Each driven joint of a toy robot's corner legs turns about two crossing lines, one level and one upright, on a single hinge cloth 0.1 mm thick. This part is the stiff facing of the short piece between the two lines. One goes on each face of the cloth, which makes 800,000 a year. About the level line the joint turns from 7 degrees one way to 29 the other, and about the upright line 18 degrees each way, 14 times a second. The next panel hangs on the upright line from 2.4 to 8.4 mm below the crossing, and the leg's plate passes 12 mm below it. The joint pulls with up to 3 N and must not twist. The same part has to serve the left and the right side.

Strength is no issue: two faces of 0.3 mm PET, 6.55 mm wide, carry 3 N at under 1 MPa. The part has to keep the cloth flat and let it bend only on the two lines. It is die-cut from flat sheet and has no folds, so it can be turned over for the other side.

Its edges stop 0.45 mm from both lines. With the neighbours doing the same, 0.9 mm of cloth stays free to bend.

The top is wider than the body. A strip 1.45 mm high runs on across the upright line and makes the top 14 mm wide, so it backs the level hinge along all 13 mm of the cloth's width, which resists twisting. It ends 1.9 mm below the crossing, 0.5 mm clear of the panel that swings beneath it.

The body reaches 10 mm down, so it backs the whole upright hinge and stays 2 mm above the leg's plate.

The part in OpenSCAD (millimetres):

```openscad
// Inner link.

$fn = 96;

SKIN = 0.3;
HINGE_GAP = 0.45;  // from a hinge line to the skins
INNER_DROP = 12;
LINK_WIDTH = 7;
LINK_NECK = 1.9;
LINK_SHOULDER = [7.5, 6.5];
LINK_LIFT = 2;
SWING_TOP = 2.4;

function unit(v) = v / norm(v);
function xy(c) = [c[0], c[1]];

// The points of a corner p between its neighbours, rounded to radius r.
function rounded(before, p, after, r) =
    let (
        back = unit(before - p),
        on = unit(after - p),
        half = acos(back * on) / 2,
        inward = unit(back + on),
        centre = p + inward * r / sin(half),
        middle = atan2(-inward[1], -inward[0]),
        sweep = sign(cross(on, back)) * (180 - 2 * half),
        steps = ceil($fn * abs(sweep) / 360)
    )
    [for (k = [0:steps])
        let (a = middle + sweep * (k / steps - 0.5))
        centre + r * [cos(a), sin(a)]];

// A flat face through corners [x, y] or [x, y, corner radius].
module outline(corners) {
    n = len(corners);
    polygon([
        for (k = [0:n - 1])
            let (c = corners[k])
            each len(c) > 2
                ? rounded(xy(corners[(k + n - 1) % n]), xy(c), xy(corners[(k + 1) % n]), c[2])
                : [c]
    ]);
}

// A link between a lift hinge along its top and a swing hinge down its back.
function link_corners(drop) =
    let (foot = LINK_LIFT - drop)
    [
        [-LINK_SHOULDER[0], -HINGE_GAP], [-LINK_SHOULDER[0], -LINK_NECK], [-LINK_WIDTH, -SWING_TOP],
        [-LINK_WIDTH, foot + 4, 1], [-3, foot, 1], [-HINGE_GAP, foot], [-HINGE_GAP, -LINK_NECK],
        [LINK_SHOULDER[1], -LINK_NECK, 0.5], [LINK_SHOULDER[1], -HINGE_GAP],
    ];

module inner_link() {
    linear_extrude(SKIN)
        mirror([1, 0])
            outline(link_corners(INNER_DROP));
}

inner_link();
```
